Everything in a robot's 2.5 kg turning head hangs on this frame. Its datum is the top of the neck's flange, 46 mm across, with four M4 threads on a 37 mm circle and a 15 mm cable bore. Two displays face front and rear, centred 114 mm above the datum. Their mounts fit between two upright faces 178 mm apart, and the pads that hold the head's shell lie against outer faces 184 mm apart. On each side four M4 screws clamp both, 40 mm apart lengthways and 70 mm in height, centred at 114 mm. The displays' backs are 96 mm to either side of the axis. A guest may push the head sideways with 30 N at that height. The head turns at 60 degrees a second. 100 are made a year.

The outer and inner faces differ by 6 mm, so a channel of 3 mm sheet meets both. I laser-cut it from aluminium, which keeps the turning mass down, and bend up two sides.

It is 64 mm wide, enough for screws 40 mm apart with 12 mm to each edge, and far from the displays. The sides are 165 mm high, which takes them 16 mm past the upper screws.

Each side has two 36 mm holes. The lower one, 45 mm up, leaves 28 mm of width and is the weak section. If one side took the whole 30 N, the stress there would be 30 × 69 / (28 × 3² / 6) = 49 MPa, about a quarter of yield.

The floor has four 4.5 mm holes for the neck's screws, and a 16 mm hole in the middle so that a cable bush can pass into the neck's bore.

The part in OpenSCAD (millimetres):

```openscad
// Head frame.

$fn = 96;
eps = 0.01;

CLEAR_M4 = 4.5;  // clearance hole for an M4 screw
SIDES = [1, -1];
FACE_Z = 1426;

HEAD_FRAME_Z = 1312;
NECK_BORE = 15;
NECK_PCD = 37;
FRAME_T = 3;
FRAME_X = 92;
FRAME_W = 64;
FRAME_H = 165;
PAD_PITCH = [40, 70];

// The four corners of a rectangle x by y.
function grid(x, y) = [for (i = SIDES, j = SIDES) [i * x / 2, j * y / 2]];

// Four holes on the diagonals of a pitch circle.
function ring(pcd) = grid(pcd / sqrt(2), pcd / sqrt(2));

PAD_HOLES = grid(PAD_PITCH[0], PAD_PITCH[1]);

// Holes along X through both legs, at [y, z] spots.
module drill(spots, d) {
    for (p = spots)
        translate([0, p[0], p[1]])
            rotate([0, 90, 0])
                cylinder(d = d, h = 2 * FRAME_X + 2, center = true);
}

// Upright holes from z0 to z1.
module bore(spots, d, z0, z1) {
    for (p = spots)
        translate([p[0], p[1], z0 - eps])
            cylinder(d = d, h = z1 - z0 + 2 * eps);
}

// Upright rectangle with its two bottom corners rounded.
module trough(half, bottom, top, r) {
    hull() {
        for (i = SIDES)
            translate([i * (half - r), bottom + r])
                circle(r);
        translate([-half, top - 1])
            square([2 * half, 1]);
    }
}

// Sheet bent into a channel, with an inside radius of one thickness.
module channel(half, leg, width, t) {
    rotate([90, 0, 0])
        linear_extrude(width, center = true)
            difference() {
                trough(half, 0, leg, 2 * t);
                trough(half - t, t, leg + 1, t);
            }
}

difference() {
    channel(FRAME_X, FRAME_H, FRAME_W, FRAME_T);
    bore(ring(NECK_PCD), CLEAR_M4, 0, FRAME_T);
    bore([[0, 0]], NECK_BORE + 1, 0, FRAME_T);  // for the cable bush
    drill([for (p = PAD_HOLES) [p[0], FACE_Z - HEAD_FRAME_Z + p[1]]], CLEAR_M4);
    drill([for (z = [45, FACE_Z - HEAD_FRAME_Z]) [0, z]], 36);
}
```
